Two silicone hoses, 16 mm outside, carry liquid as cold as -10 °C over the electrics of a bench chiller in a 22 °C room. Each needs a cover that keeps condensation from dripping. Below the hoses a sheet-metal tray, from the rear panel to 175 mm inward, slopes inward and leads drips away from the electrics. Measured inward from the rear panel's outer face, the hose runs from 2 to 255 mm. At the panel it passes two sheets of 1.5 mm that touch each other, with holes of 32 and 33 mm; air should not leak through them. Two ear clips on each hose stand 2.5 mm proud. The cover is fitted along the hose and must slide back by hand to reach the clips. 4,000 a year.

Condensation is a question of surface temperature, so the job is insulation thickness, in foam with closed cells: open ones would let damp air through to the cold hose and soak. A tube of it with a 9 mm wall, at 0.037 W/mK, leaves the outside near 13 °C when the hose is at -10 °C. By that estimate it stays dry up to about 55% humidity in a 22 °C room; damper rooms will wet it, and it will then drip. Over the electrics the tray has to catch those drips, so the sleeve must not be used without it.

Tube stock sawn to length needs no tool. The length is 255 mm, from the hose's inner end to the panel's outer face, which leaves no cold stretch bare.

The bore is 15 mm, 1 mm under the hose. The foam grips lightly, gives way over the clips and can still be pushed back. Its outside is 33 mm, which fills the larger hole and is nipped by the 32 mm one, so air has no gap to pass.

The model, in CadQuery:

```python
"""Hose sleeve, along z from the hose's inner end (z = 0) to the rear panel's outer face (z = 255).

The y constants count from the front of the case.
"""

import cadquery as cq

DEPTH = 430
BACK = DEPTH - 10
TANK_Y = 121
PUMP_AT = (0, 8)
PUMP_Y = TANK_Y + PUMP_AT[1]
RISER_REACH = 56
SLEEVE = (33, 9)
HOSE_Y = (PUMP_Y + RISER_REACH - 20, BACK - 2)


def make_tube(length, d, wall):
    return cq.Workplane("XY").circle(d / 2).circle(d / 2 - wall).extrude(length)


result = make_tube(BACK - HOSE_Y[0], *SLEEVE)
```
